- Wall of a ram's guide cage that also carries the ram's drive; sixty needed yearly.
- Datum: ram axis (u = 0) and carriage plate top (h = 0). Cage height 300.
- Inside, cross walls meet it at u = −84.5 to −72.5 and 48 to 68. M5 threads in their edges at u = −78.5 and 62, h = 238 and 279; 6 mm dowels at h = 258.
- Outside, two gussets, 212 high, stand on the same lines, with M5 threads in their edges at h = 43, 113, 193.
- Below: M6 screws at u = −42 and 23, 6 mm dowels at −62 and 45.
- The drive sits outside on four M6 screws, 70 (u) × 132 (h), round u = −9.4, h = 179. The screws reach 11.4 mm in. Its pinion, 52.8 mm over the tips, passes inward and slides 2 mm either way along u.
- Load: 4.6 kN vertical in a crash, 34 mm inside the outer face.

The drive's force acts 34 mm inside the mounting face, so it tips the drive with 4,600 × 0.034 = 156 N m. Over 132 mm that is 1.2 kN, or 0.6 kN on each of two M6 screws. In 18 mm 6061 plate they get 11.4 mm of thread, 1.9 diameters.

The plate is 152.5 × 300 mm, milled. The pinion's opening is 64 mm, which leaves 3.6 mm round the teeth when the drive is slid fully over.

The gussets stand outside, so their screws come from inside, on the lines where the cross walls sit. Their heads must be sunk, because the walls' edges close over them; the gussets go on first. Above the gussets the walls' own screws are counterbored from outside.

Dowel holes are reamed through both parts once the cage is square. The front edge also has four M4 threads.

The model, in CadQuery:

```python
"""Cage drive plate, laid flat: x is u, y is h, and z runs outward from the inner face."""

from math import pi
import cadquery as cq

PITCH = {3: 0.5, 4: 0.7, 5: 0.8, 6: 1, 8: 1.25, 12: 1.75}
CORE = {3: 2.5, 4: 3.3, 5: 4.2, 6: 5, 8: 6.8, 12: 10.2}
CLEAR = {3: 3.4, 4: 4.5, 5: 5.5, 6: 6.6, 8: 9}
COUNTERBORE = {5: 9.5, 6: 11, 8: 14}
SINK = {5: 5.5, 6: 6.5, 8: 8.5}
GUIDE_H = 30
RACK_PITCH = 20 / 3
RACK_HOLE = 14
DOWEL_SEAT = 5.98
DOWEL_GRIP = 12
PINION_TEETH = 23
PINION_R = PINION_TEETH * RACK_PITCH / (2 * pi)
SEAT_DEPTH = 2
RAM_W = 80
RAM_SEAT = RAM_W / 2 - SEAT_DEPTH
RIB_Y = 29
PLATE_T = 12
THICK_T = 18
SHIM_T = 4.5
PINION_ROOM = 64
CAGE_H, CAGE_BACK = 300, 68  # the cage's sizes count from the ram's centre line and the deck
CAGE_LEFT = -RAM_SEAT - GUIDE_H - SHIM_T
CAGE_FRONT = CAGE_LEFT - PLATE_T
CAGE_SEAMS = (CAGE_FRONT + PLATE_T / 2, CAGE_BACK - PLATE_T / 2)
SPINE_SCREWS, GUSSET_SCREWS = (238, 279), (43, 113, 193)
SPINE_TAPS = (24, 84, 144, 204)
SIDE_FEET = (-42, 23)
SIDE_DOWELS = (-62, 45)
SEAM_DOWEL_Z = 258
Z_DRIVE_Y, Z_DRIVE_Z = RIB_Y - RACK_HOLE - PINION_R, 179
MOUNT_ACROSS = 70
MOUNT_ALONG = 132


def pair(apart, middle=0):
    return (middle - apart / 2, middle + apart / 2)


def grid(across, along, x=0, y=0):
    return [(u, v) for u in pair(across, x) for v in pair(along, y)]


def tap_blind(body, m, depth):
    return body.cboreHole(CORE[m], m, depth, depth + 3 * PITCH[m])


def counterbore(body, m):
    return body.cboreHole(CLEAR[m], COUNTERBORE[m], SINK[m])


OUTER_FACE = cq.Workplane("XY", origin=(0, 0, THICK_T))
INNER_FACE = cq.Workplane("YX")  # local x is h, local y is u
BOTTOM_EDGE = cq.Workplane("XZ")
FRONT_EDGE = cq.Workplane("ZY", origin=(CAGE_FRONT, 0, 0))

SPINE_HOLES = [(y, z) for y in CAGE_SEAMS for z in SPINE_SCREWS]
GUSSET_HOLES = [(z, y) for y in CAGE_SEAMS for z in GUSSET_SCREWS]
SEAM_DOWELS = [(y, SEAM_DOWEL_Z) for y in CAGE_SEAMS]
MOUNT_SLOTS = grid(MOUNT_ACROSS, MOUNT_ALONG, Z_DRIVE_Y, Z_DRIVE_Z)

plate = (
    cq.Workplane("XY", origin=(CAGE_FRONT, 0, 0))
    .box(CAGE_BACK - CAGE_FRONT, CAGE_H, THICK_T, centered=False)
    .copyWorkplane(OUTER_FACE)
    .pushPoints([(Z_DRIVE_Y, Z_DRIVE_Z)])
    .hole(PINION_ROOM)
)
plate = counterbore(plate.copyWorkplane(OUTER_FACE).pushPoints(SPINE_HOLES), 5)
plate = counterbore(plate.copyWorkplane(INNER_FACE).pushPoints(GUSSET_HOLES), 5)
plate = plate.copyWorkplane(OUTER_FACE).pushPoints(MOUNT_SLOTS).hole(6)
plate = tap_blind(plate.copyWorkplane(BOTTOM_EDGE).pushPoints([(u, THICK_T / 2) for u in SIDE_FEET]), 6, 16)
plate = (
    plate.copyWorkplane(BOTTOM_EDGE)
    .pushPoints([(u, THICK_T / 2) for u in SIDE_DOWELS])
    .hole(DOWEL_SEAT, DOWEL_GRIP + 2)
)
plate = plate.copyWorkplane(OUTER_FACE).pushPoints(SEAM_DOWELS).hole(DOWEL_SEAT)
plate = tap_blind(plate.copyWorkplane(FRONT_EDGE).pushPoints([(4.5, z) for z in SPINE_TAPS]), 4, 8)  # M4, left open

result = plate
```
